Design the cap that a finger presses to switch on a pocket drone. It has to carry the push from the outer shell down to a small tactile switch.

Datum: the switch's axis, with z = 0 on the top of its circuit board. The switch's round plunger is 2.5 mm across, ends at z = 7.0 with a 0.15 mm chamfer and moves 0.25 mm. The switch's body is 4.5 mm square and 3 mm high. The shell above has a 7.7 mm hole. Its inner face is at z = 9.8 and its outer face at 10.8. A peg of up to 1 mm diameter hangs 1.6 mm down from the inner face, 4.55 mm from the axis, to clock the cap.

The button must not fall out or turn, and a flat object lying on the shell must not press it. A thumb may push with 20 N. The finger should find it without looking. One per drone, 50,000 a year.

The cap's top is at z = 10.7, 0.1 mm under the shell's face, so a flat object rests on the shell. A dish 0.3 mm deep, with a power sign sunk in it, guides the finger.

It is moulded in ABS. The cap is 7.3 mm across, with 0.2 mm of play round it. A flange of 8.9 mm under the shell keeps it in, 0.2 mm below the inner face, and a notch in the flange takes the peg.

A hollow stem takes in the last 1.8 mm of the plunger and grips it over about 1.4 mm, between the stem's lead-in and the plunger's chamfer. Its seat is a hexagon 2.42 mm across flats, so the 2.5 mm plunger crushes six narrow lines. That forgives more scatter than a round press fit.

The push goes through a shoulder in the stem onto the plunger's end. The contact ring is about 1 mm², so 20 N gives 20 MPa, which ABS bears.

CAD program (CadQuery, mm):

```python
"""Power button. Here z = 0 is the drone's underside; the brief's datum, the top of the circuit board, is at FLIGHT_TOP = 13.8."""

import math

import cadquery as cq

HEIGHT = 25
WALL = 0.9
TOP_WALL = 1
RIDGE_Z = 24.6
CEILING_Z = RIDGE_Z - TOP_WALL
BUTTON_D = 7.3
BUTTON_RIM = 0.7
BUTTON_DISH = 0.3
BUTTON_TOP = RIDGE_Z - 0.1  # sunk, so that nothing flat can press it
BUTTON_PLAY = 0.2
BUTTON_PEG = (0, -4.55)
BUTTON_GRIP = 1.8
BOARD_T = 0.8
FLIGHT_Z = 13
FLIGHT_TOP = FLIGHT_Z + BOARD_T
SWITCH_H = 7
PLUNGER_D = 2.5


def level(z):
    return cq.Workplane("XY").workplane(offset=z)


flange, seat, floor = CEILING_Z - BUTTON_PLAY, FLIGHT_TOP + SWITCH_H, BUTTON_TOP - BUTTON_DISH
r, bore, foot, under = BUTTON_D / 2, PLUNGER_D / 2 - 0.04, seat - BUTTON_GRIP, floor - TOP_WALL
dish_r = ((r - BUTTON_RIM) ** 2 + BUTTON_DISH**2) / (2 * BUTTON_DISH)
rim_r = (BUTTON_RIM**2 + 0.5**2) / (2 * 0.5)

# A dished cap with a flange; its hollow stem is pressed on the switch's plunger
button = (
    cq.Workplane("XZ")
    .moveTo(0, floor)
    .radiusArc((r - BUTTON_RIM, BUTTON_TOP), -dish_r)
    .radiusArc((r, BUTTON_TOP - 0.5), rim_r)
    .lineTo(r, flange)
    .lineTo(r + 0.8, flange)
    .lineTo(r + 0.8, flange - WALL)
    .lineTo(r - 0.5, flange - WALL)
    .lineTo(r - 0.7, under)
    .lineTo(bore + 1.15, under)
    .lineTo(bore + 1.1, foot)
    .lineTo(bore + 0.25, foot)
    .lineTo(bore - 0.25, foot + 0.6)
    .lineTo(bore - 0.29, under)
    .lineTo(0, under)
    .close()
    .revolve(360, (0, 0, 0), (0, 1, 0))
)

# The plunger crushes the six flats of its seat into their corners
button = button.cut(level(foot).polygon(6, 2 * bore / math.cos(math.pi / 6)).extrude(BUTTON_GRIP))
button = button.cut(level(seat).center(*BUTTON_PEG).circle(0.7).extrude(HEIGHT - seat))

# The sunk ring and bar that the finger finds
mark = (
    cq.Sketch()
    .circle(2.1)
    .circle(1.65, mode="s")
    .push([(0, 1.5)])
    .rect(1.6, 2, mode="s")
    .reset()
    .push([(0, 1.1)])
    .rect(0.45, 2.2)
    .reset()
)
button = button.cut(level(floor - 0.15).placeSketch(mark).extrude(1))

result = button
```
